A drone stands on flat metal legs that need streamlining. This fairing covers the left one and passes the ground's push into it. Datum: floor, z up, y aft, x outward from the plate's middle.

- Plate: 7075 aluminium, 4.76 mm thick, from y = -54 to -39 at its foot (z = 5.5), from -120 to -79 at z = 200, ending at z = 219. Two long openings leave rails 5.5 to 10 mm wide. It bends sideways in a drifting landing.
- A rubber pad, 32 x 8 x 4 mm, is bonded underneath, centred at y = -46.
- The foot takes 330 N upward.
- Boom: 28 mm round, axis at x = 19, z = 210.
- Two M4 screws at y = -115 and -88, z = 210, with 7.6 mm heads inboard; outboard, blocks 14 mm long and 18 mm high lie against the plate.
- Rain must not collect inside.
- 120 a year, painted, outdoors.

A hollow, tapering blade with a socket in its foot is easy to print and awkward to mould, so at 120 a year I print it in tough resin.

Its sections are ellipses, from 32 x 8 mm at the pad to about 55 x 14 mm at the top. The walls are 1 mm at the sides and 1.5 mm at the edges.

Below z = 26 the blade is solid round a socket for the plate, 0.15 mm over its thickness, and is bonded there. The 330 N passes through a 1.5 mm floor onto the plate's end: 330 / (15 x 4.76) = 4.6 MPa. Above the socket the shell has to follow the plate as it bends. In one piece, bonded to the foot, it would tilt with it, and its top would swing the other way by at least half the foot's movement. With 0.5 mm to the boom, it would strike once a drifting landing had pushed the foot about 1 mm inboard. If the pad grips with half the 330 N, the foot moves over 30 mm sideways. So I part the shell at z = 45, 85, 130 and 175 with 2 mm gaps, and hold the four upper pieces to the plate with dabs of neutral-cure silicone, the top one at z = 196, just under the blocks, the others at mid-height. Spacers keep the gaps while it cures. The five pieces are printed as one, joined across each gap by a link 1 mm wide at the front edge and another at the rear. All eight links are cut away before painting, so that each piece is free to follow the plate.

With that grip, the 330 N also pushes 30 mm beside the plate's line. The plate's rails, 20 mm wide together at the top of the upper opening, then see at least (165 x 178 + 330 x 30) / (20 x 4.76² / 6) = 520 MPa, and 7075 yields at about 500. I ask the plate's designer to leave the openings out, which halves this for about 24 g.

I size the pieces for rails at their yield, where they bend to a radius of 71,700 x 2.38 / 500 = 341 mm. Below the blocks no piece reaches more than 21.5 mm from its hold, so the plate bows at most 21.5² / (2 x 341) = 0.7 mm within it, and has at least 1.1 mm of room. In the two lowest pieces it bows 0.5 mm, and has 0.7 mm at their ends. Near the screws the plate has no opening and bends about half as tightly. Over the 14 mm from the screws to its hold, the top piece turns with it and moves at most 14 x 22 / (2 x 341) = 0.45 mm towards the boom, just within the 0.5 mm.

The top is open and cut away round the boom. Windows let the blocks reach the plate, and 8.2 mm holes let the screw heads in. A 3.2 mm hole just above the solid foot drains it.

The part in CadQuery (millimetres):

```python
"""Left leg's fairing. Here x runs outward from the aircraft's middle, so the plate's middle lies at x = 389. The plate is called the core."""

import cadquery as cq

SLIP = 0.15  # a bonded hole over what goes in it
PAD_T = 4
WING_Z = 235
BOOM_X = 408
BOOM_D = 30
GEAR_HEIGHT = 195
BOOM_Z = GEAR_HEIGHT + BOOM_D / 2
CENTRE_D = 28
CENTRE_Y = 180
LEG_X = 389
LEG_SCREWS_Y = (-115, -88)
LEG_WALL = 1
LEG_CORE, LEG_CORE_T = [(PAD_T + 1.5, -54, -39), (200, -120, -79), (219, -122, -81)], 4.76  # z, front, rear
LEG_SOCKET = 26
LEG_GAPS, LEG_GAP = (45, 85, 130, 175), 2  # the shell is parted at these heights, so that each piece follows the core as it bends
LEG_LINK = 1  # width of the links across each gap, which are cut away after printing
LEG_SADDLE = (18, 14)
LEG = [(PAD_T, -62, -30, 8), (70, -89, -39, 10), (140, -114, -53, 12), (GEAR_HEIGHT, -128, -69, 14), (223, -131, -76, 14)]  # z, front, rear, thickness

LEG_SEAT = BOOM_X - LEG_X - LEG_CORE_T / 2  # from the boom's axis to the leg's core


def core_edges(z):
    """Front and rear of the leg's core, where it tapers."""
    (low, *foot), (high, *knee) = LEG_CORE[:2]
    return [a + (b - a) * (z - low) / (high - low) for a, b in zip(foot, knee)]


def make_left_leg():
    """The core's fairing: a thin blade in five pieces, open at the top, and solid at its foot, where it is bonded. Silicone holds the other four. Drawn as printed, with its links."""
    def blade(wall, edge):
        sections = [
            cq.Workplane("XY", origin=(LEG_X, (front + rear) / 2, z))
            .ellipse(thickness / 2 - wall, (rear - front) / 2 - edge)
            .val()
            for z, front, rear, thickness in LEG
        ]
        return cq.Workplane(obj=cq.Solid.makeLoft(sections))

    room = blade(LEG_WALL, 1.5 * LEG_WALL).intersect(
        cq.Workplane("XY", origin=(LEG_X, -CENTRE_Y / 2, LEG_SOCKET))
        .box(20, CENTRE_Y, WING_Z - LEG_SOCKET, centered=(True, True, False))
    )
    boom = cq.Workplane("XZ", origin=(BOOM_X, 0, BOOM_Z)).circle((CENTRE_D + 1) / 2).extrude(CENTRE_Y)
    leg = blade(0, 0).cut(room).cut(boom)

    socket, drain = (LEG_CORE[0][0], LEG_SOCKET + 1), (core_edges(LEG_SOCKET)[1] + 4, LEG_SOCKET + 2)
    outline = [(core_edges(z)[1] + SLIP / 2, z) for z in socket] + [(core_edges(z)[0] - SLIP / 2, z) for z in socket[::-1]]
    leg = leg.cut(
        cq.Workplane("YZ", origin=(LEG_X, 0, 0))
        .polyline(outline)
        .close()
        .extrude((LEG_CORE_T + SLIP) / 2, both=True)
    )
    leg = leg.cut(cq.Workplane("YZ", origin=(LEG_X, *drain)).circle(3.2 / 2).extrude(-10))

    for y in LEG_SCREWS_Y:
        saddle = cq.Workplane("XY", origin=(LEG_X, y, BOOM_Z)).box(
            BOOM_X - LEG_X, LEG_SADDLE[1] + 1, LEG_SADDLE[0] + 1, centered=(False, True, True)
        )
        screw = cq.Workplane("YZ", origin=(BOOM_X - 30, y, BOOM_Z)).circle(8.2 / 2).extrude(30 - LEG_SEAT)
        leg = leg.cut(saddle).cut(screw)

    for z in LEG_GAPS:
        for s in (1, -1):
            leg = leg.cut(
                cq.Workplane("XY", origin=(LEG_X + s * (10 + LEG_LINK / 2) / 2, -CENTRE_Y / 2, z))
                .box(10 - LEG_LINK / 2, CENTRE_Y, LEG_GAP)
            )
    return leg


result = make_left_leg()
```
